Between the two cupboards of a play kitchen stands an upright that supports the middle of the worktop.
- Heights are from the cupboard floor, depths from the front edge of the floor.
- The floor is a 9 mm board. The worktop, also 9 mm, has its underside at 170 mm.
- A rail 12 mm thick crosses the front from 131 to 170 mm high and must rest on the upright.
- The back panel's front face is 137.5 mm deep, and the panel slides past sideways during assembly.
- Door catches on either side leave 11 mm for the upright's thickness.
- A child leans on the worktop with 50 N. The worktop must not shift sideways on the upright.
- No fastener may show on the worktop here. The worktop is lowered on from above, after the upright is fixed.
- Indoor use. 20,000 a year.

Two ends need two kinds of joint. The foot takes two screws from under the floor, in pilots 16.6 mm deep. The top can't be screwed without a head showing, so it has two 4.1 mm holes, 10.5 mm deep, for 4 mm dowels. These are glued here and enter the worktop dry as it comes down.

The board is 9 mm MDF, routed and painted, which leaves 1 mm to the catches on each side. It is 136.5 mm deep, so the back panel slides past with 1 mm to spare.

The notch for the rail is 39 mm high and 15.5 mm deep, although the rail is only 12 mm thick. A router leaves a 3.5 mm radius in the inside corner. The extra depth puts that radius behind the rail, which then sits flat on the ledge.

The part in CadQuery (millimetres):

```python
"""Divider, lying flat: x is the depth from the floor's front edge, y the height above the ground; the cupboard floor is at y = 38."""

import cadquery as cq

T = 9  # board thickness
EDGE_R, CORNER_R, INSIDE_R = 1, 1.5, 3.5  # eased edges, outer and inner corners of an outline
DEPTH = 150
BASE_Z, COUNTER_Z = 29, 208  # undersides
FLOOR_Z = BASE_Z + T
FASCIA_H = 39
FASCIA_T = 12  # a beech rail, since two pivots stand in its edge
FASCIA_Z = COUNTER_Z - FASCIA_H
INNER_DEPTH = 136.5  # the divider ends short of the back panel
PILOT_D = 2.1
PILOT_SPARE = 0.6
BODY_SCREW = 25
SCREW_IN = 25  # from the front and back edges of the floor, which is DEPTH deep
DOWEL_D, DOWEL_L, DOWEL_IN, GLUE_GAP = 4, 16, 6, 0.1

notch = FASCIA_T + INSIDE_R  # the cutter's radius lies behind the fascia
places = [(SCREW_IN, T / 2), (DEPTH - SCREW_IN, T / 2)]

piece = (
    cq.Workplane("XY")
    .polyline([
        (0, FLOOR_Z), (INNER_DEPTH, FLOOR_Z), (INNER_DEPTH, COUNTER_Z),
        (notch, COUNTER_Z), (notch, FASCIA_Z), (0, FASCIA_Z),
    ])
    .close()
    .extrude(T)
    .edges("|Z and (<X or >X or >Y)").fillet(CORNER_R)
    .edges(cq.selectors.NearestToPointSelector((notch, FASCIA_Z, T / 2))).fillet(INSIDE_R)
    .faces("<Z or >Z").edges().fillet(EDGE_R)
)

# screws come up through the base
pilots = (
    cq.Workplane("XZ", origin=(0, BASE_Z, 0))
    .pushPoints(places)
    .circle(PILOT_D / 2)
    .extrude(-(BODY_SCREW + PILOT_SPARE))
)

# between counter and divider
dowel_holes = (
    cq.Workplane("XZ", origin=(0, COUNTER_Z, 0))
    .pushPoints(places)
    .circle((DOWEL_D + GLUE_GAP) / 2)
    .extrude(DOWEL_L - DOWEL_IN + 0.5)
)

result = piece.cut(pilots).cut(dowel_holes)
```
